Dirty water, about 10 m³/h with sand and leaves, has to rise through a pool robot from its floor inlet to its filter. From the ground, midway between the axles, with y to the rear and z up: the inlet's throat ends at z 46, 104 mm wide, from y -57 to -36. The filter's mouth starts at z 173, 102 mm wide, from y -91 to -70.5. On the way the duct passes a body floor whose top is at z 118.5, through an opening 109 x 28 mm centred at y -66.5, with a 2.8 mm screw pilot at x ±62 on the same line. It is fitted from above, and the filter above it lifts out daily. Make 40,000 a year.

The two mouths lie 34 mm apart in y over 127 mm of height, so a straight duct leaning forward by 15° joins them without a bend where leaves could lodge.

Its bore is 104 x 22 mm at the foot and about 101 x 19 mm at the top. At 10 m³/h the water rises at 1.2 to 1.4 m/s, which carries sand.

PP suits a wet part with little load. It is moulded along its own lean: the core draws out downward, hence the bore that narrows upward. The outside tapers both ways from the flange, where the mould parts, so walls run from about 1.5 mm at the foot to 2.9 mm there.

The level flange rests on the body's floor and takes a screw at each end; its 4.5 mm holes follow the lean. The lower half passes the opening from above. The top stops 0.3 mm below the filter, which can lift off freely, though fine sand can leak through that gap.

The part in FreeCAD (millimetres):

```python
"""Inlet duct. Leads the water from the inlet up to the filter's mouth."""

import math
import FreeCAD as App
import Part
from FreeCAD import Vector

WALL = 2.5  # of the body mouldings
LEAST_DRAFT = 0.55
SIDES = (1, -1)
CLEAR = 4.0
DUCT_FLOOR_Z = 116
FUNNEL_Z = 46
DUCT_LEAN, DUCT_Y, DUCT_HALF, DUCT_DEPTH, DUCT_WALL, DUCT_SCREW_X = 15, -47.5, 52, 22, 2, 62
SHELF_Z = 173


def stacked(levels):
    """A loft along the duct through (height, inset) levels; the inset moves the bore's outline inward."""
    wires = []
    for z, by in levels:
        x, y = DUCT_HALF - by, DUCT_DEPTH / 2 - by
        wires.append(rectangle(-x, x, -y, y, 3 - by, z))
    loft = Part.makeLoft(wires, True, True)
    loft.Placement = DUCT_PLANE
    return loft


def block(x0, x1, y0, y1, z0, z1):
    return Part.makeBox(x1 - x0, y1 - y0, z1 - z0, Vector(x0, y0, z0))


def rectangle(x0, x1, y0, y1, radius, z):
    """A closed wire at height z, with rounded corners."""
    r = radius
    m = r * (1 - math.sqrt(0.5))
    arcs = [
        [(x0, y0 + r), (x0 + m, y0 + m), (x0 + r, y0)],
        [(x1 - r, y0), (x1 - m, y0 + m), (x1, y0 + r)],
        [(x1, y1 - r), (x1 - m, y1 - m), (x1 - r, y1)],
        [(x0 + r, y1), (x0 + m, y1 - m), (x0, y1 - r)],
    ]
    arcs = [[Vector(px, py, z) for px, py in arc] for arc in arcs]
    edges = []
    for this, following in zip(arcs, arcs[1:] + arcs[:1]):
        edges.append(Part.Arc(*this).toShape())
        edges.append(Part.LineSegment(this[2], following[0]).toShape())
    return Part.Wire(edges)


def rod(start, end, d):
    """A round bar, d across."""
    way = end - start
    return Part.makeCylinder(d / 2, way.Length, start, way)


def duct_y(z):
    return DUCT_Y - (z - FUNNEL_Z) * math.tan(math.radians(DUCT_LEAN))


DUCT_PLANE = App.Placement(Vector(0, DUCT_Y, FUNNEL_Z), App.Rotation(Vector(1, 0, 0), DUCT_LEAN))
DUCT_DIR = DUCT_PLANE.Rotation.multVec(Vector(0, 0, 1))


def duct_tube(t):
    """t grows it from the bore outward; it narrows upward."""
    return stacked([(-8, -t), (140, 148 * math.tan(math.radians(LEAST_DRAFT)) - t)])


seat = DUCT_FLOOR_Z + WALL
y = duct_y(seat + 1)

duct = stacked([(-8, 0.7 - DUCT_WALL), (76, -0.1 - DUCT_WALL), (140, 0.9 - DUCT_WALL)])
duct = duct.common(block(-80, 80, -110, -20, FUNNEL_Z + 0.1, SHELF_Z - 0.3))

flange = Part.Face(rectangle(-DUCT_SCREW_X - 6, DUCT_SCREW_X + 6, y - 16.5, y + 18, 4, seat))
duct = duct.fuse(flange.extrude(DUCT_DIR * 2.6)).removeSplitter()
duct = duct.cut(duct_tube(0))

holes = [Vector(side * DUCT_SCREW_X, duct_y(DUCT_FLOOR_Z + 1), seat + 1.3) for side in SIDES]
for at in holes:
    duct = duct.cut(rod(at - DUCT_DIR * 3, at + DUCT_DIR * 3, CLEAR + 0.5))

result = duct
Part.show(result)
```
